This part holds a spectrophotometer's diffraction grating on its turning shaft, inside a dark optical box. We need 2,000 a year.

Heights are from the top face of the shaft's upper bush, which the part turns just above.

- Shaft: 7.96 mm in diameter, upright, ending at 5.6 mm.
- Grating: a glass block 25 mm wide, 20 mm high and 9.5 mm thick, bonded in place. Its ruled face must contain the shaft's axis, and its middle must be at 16 mm.
- A 20 mm round beam falls on the ruled face and leaves it again. Nothing may shade it, and stray reflections spoil the reading.
- Zero is set by turning the grating relative to the shaft with the box open, and must then stay put. One degree is worth up to 28 nm, and the instrument must read to 2 nm.
- The part carries the 12 g grating. It also keeps the shaft, with a lever pressed on below the bushes, from dropping: about 20 g more.

The grating needs a ledge to stand on and a wall to be bonded to, and both have the same section across the whole width. So the part is a 20 mm length sawn from an aluminium extrusion, then reamed and tapped in a jig.

The ledge is 5.9 mm above the part's foot. With 0.1 mm of float over the bush, the glass starts at 6 mm and its middle lies at 16 mm. The wall's face is 9.5 mm behind the axis, the thickness of the glass, which puts the ruled face on the axis. The wall is 4 mm thick and backs 18.1 mm of the glass's height.

An 8 mm bore lets the seat turn on the shaft. As 2 nm is only 0.07°, a set screw locks it at any angle. The same screw holds up the shaft and its lever, which weigh only 0.2 N. The foot runs 9 mm forward of the axis to give that M3 screw 5 mm of thread. This nose is no higher than the glass's lower edge, so it stays out of the beam. Black anodising cuts reflections.

The model, in FreeCAD:

```python
"""Grating seat. The grating stands on its ledge. It is turned on the shaft to zero the wavelength, and locked by a set screw.

The origin is on the shaft's axis at the seat's foot, 0.1 mm above the bush's top face. BEAM_Z and SEAT_Z are heights above the bench."""

import FreeCAD as App
import Part
from FreeCAD import Vector

RIGHT = Vector(1, 0, 0)


def facing(point, way):
    return App.Placement(point, App.Rotation(Vector(0, 0, 1), way))


BEAM_Z = 95
GRATING = (9.5, 25, 20)
SEAT_Z = 77
FLANGE_T = 2
FLOAT = 0.1
GRATING_SEAT_Z, GRATING_SEAT_W, GRATING_SEAT_NOSE = SEAT_Z + FLANGE_T + FLOAT, 20, 9
GRATING_LEDGE = BEAM_Z - GRATING[2] / 2 - GRATING_SEAT_Z
GRATING_SEAT = [(-13.5, 0), (GRATING_SEAT_NOSE, 0), (GRATING_SEAT_NOSE, GRATING_LEDGE), (-GRATING[0], GRATING_LEDGE), (-GRATING[0], 24), (-13.5, 24)]


def profile(points, y=0):
    return Part.Face(Part.makePolygon([Vector(x, y, z) for x, z in points + points[:1]]))


def bore(place, d, depth):
    """A hole below a place, with its drill's point."""
    half = profile([(0, 0), (0, -depth - 0.3 * d), (d / 2, -depth), (d / 2, 0)])
    hole = half.revolve(Vector(0, 0, 0), Vector(0, 0, 1), 360)
    return hole.transformed(place.toMatrix())


seat = profile(GRATING_SEAT, -GRATING_SEAT_W / 2).extrude(Vector(0, GRATING_SEAT_W, 0))
seat = seat.cut(Part.makeCylinder(4, GRATING_LEDGE))
seat = seat.cut(bore(facing(Vector(GRATING_SEAT_NOSE, 0, GRATING_LEDGE / 2), RIGHT), 3, GRATING_SEAT_NOSE))

result = seat.removeSplitter()
Part.show(result)
```
